When no cable is plugged in, a motor's round sockets must stay closed against coolant, oil mist and dust. The closure must come off by hand and not get lost. The joint between the socket's flange and the casting below it needs sealing as well.

Datum: the casting's flat seat, z = 0 on the socket's axis. The socket's flange is 38 square and 2.5 thick, with four M3 screws on a 31 square; its underside may sit 1 to 1.5 above the seat. The screw heads end at z = 7.5. The barrel is 33.5 in diameter and ends 23 above the flange's underside; its lower part is threaded. The casting is open inside a 33 wide well. The next socket's axis is 56 away on one side; the other three sides are free. 40,000 a year.

Cap, tether and flange gasket are one moulding in NBR, which stands oil. The socket's own screws then hold the cap on the motor, and there is one part to fit.

The gasket is 38 mm square and 1.5 thick; clamped to 1.25, it is squeezed by a sixth. Its opening is 33.3 mm, 0.8 mm wider than the cap's bore, so one stepped core pulls straight out through both. That leaves 2.35 mm of sealing land at the middle of each side.

The cap's bore is 32.5 mm, 1 mm smaller than the barrel, so it grips by a stretch of 3%. A bore only 0.2 mm smaller would stretch by 0.6%, which is too little: a moulded rubber bore of this size can come out some 0.3 mm over, and NBR swells a little in oil. The cap could then sit loose and let coolant in. The 32.5 mm bore, moulded 0.3 mm over, still stretches by 2%. The skirt starts at 10.5 mm, above the screw heads, and has a wall of 2.25. A 41 mm brim and a tab with a bead give the fingers hold. The tether is a strip 6 wide and 1.5 thick, bowed out to 25 mm from the axis with 7 mm corners, so it bends without a sharp fold.

The part in CadQuery (millimetres):

```python
"""Dust cap. Cap, tether and the socket's gasket in one moulding."""

import cadquery as cq

CLEARANCE = {3: 3.4, 4: 4.5, 5: 5.5}
SOCKET_FLANGE = 38
SOCKET_PITCH = 31
SOCKET_D = 33.5
SOCKET_H = 23
SOCKET_HOLES = [(i * SOCKET_PITCH / 2, j * SOCKET_PITCH / 2) for i in (1, -1) for j in (1, -1)]
CAP_GRIP_D = SOCKET_D - 1  # stretched by 3% on the barrel
GASKET_OPENING_D = SOCKET_D - 0.2  # wider than the cap's bore, so that the stepped core pulls out
CAP_T, CAP_GAP, CAP_D, CAP_BRIM_D, CAP_SKIRT_Z, CAP_TOP, TETHER_W, TETHER_OUT = 1.5, 1.25, 37, 41, 10.5, 26.3, 6, 25
TAB_W = 6
TAB_END = 27.5

r, grip, roof = CAP_D / 2, CAP_GRIP_D / 2, CAP_GAP + SOCKET_H
brim = CAP_BRIM_D / 2

gasket = (
    cq.Workplane("XY")
    .rect(SOCKET_FLANGE, SOCKET_FLANGE)
    .extrude(CAP_T)
    .edges("|Z")
    .fillet(3.5)
    .faces(">Z")
    .workplane()
    .hole(GASKET_OPENING_D)
    .pushPoints(SOCKET_HOLES)
    .hole(CLEARANCE[3])
)

cap = (
    cq.Workplane("XZ")
    .moveTo(grip, CAP_SKIRT_Z)
    .lineTo(r - 0.5, CAP_SKIRT_Z)
    .tangentArcPoint((0.5, 0.5))
    .lineTo(r, roof)
    .lineTo(brim - 0.5, roof)
    .tangentArcPoint((0.5, 0.5))
    .lineTo(brim, CAP_TOP - 1)
    .tangentArcPoint((-1, 1))
    .lineTo(13.5, CAP_TOP)
    .lineTo(13, CAP_TOP - 0.3)
    .lineTo(8, CAP_TOP - 0.3)
    .lineTo(7.6, CAP_TOP - 0.5)
    .lineTo(0, CAP_TOP - 0.5)
    .lineTo(0, roof)
    .lineTo(grip, roof)
    .close()
    .revolve(360, (0, 0, 0), (0, 1, 0))
)

# pull tab, blended into the brim, with a bead for the thumb
tab = (
    cq.Workplane("XY", origin=(0, 0, roof))
    .polyline([(17, -8), (TAB_END - 5.5, -TAB_W / 2), (TAB_END, -TAB_W / 2),
               (TAB_END, TAB_W / 2), (TAB_END - 5.5, TAB_W / 2), (17, 8)])
    .close()
    .extrude(CAP_TOP - roof)
    .edges("|Z")
    .filter(lambda e: abs(e.Center().x - (TAB_END - 5.5)) < 0.01)
    .fillet(6)
    .edges("|Z and >X")
    .fillet(2.5)
)
bead = (
    cq.Workplane("XZ", origin=(TAB_END - 2.2, 0, CAP_TOP - 0.4))
    .circle(1)
    .extrude((TAB_W - 2) / 2, both=True)
)

inner = CAP_T - TETHER_OUT
bend = 7 - CAP_T
tether = (
    cq.Workplane("XZ")
    .moveTo(-17.5, 0)
    .lineTo(7 - TETHER_OUT, 0)
    .tangentArcPoint((-7, 7))
    .lineTo(-TETHER_OUT, CAP_TOP - 7)
    .tangentArcPoint((7, 7))
    .lineTo(-17.5, CAP_TOP)
    .lineTo(-17.5, CAP_TOP - CAP_T)
    .lineTo(inner + bend, CAP_TOP - CAP_T)
    .tangentArcPoint((-bend, -bend))
    .lineTo(inner, CAP_T + bend)
    .tangentArcPoint((bend, -bend))
    .lineTo(-17.5, CAP_T)
    .close()
    .extrude(TETHER_W / 2, both=True)
)

result = cap.union(tab).union(bead).union(tether).union(gasket)
```
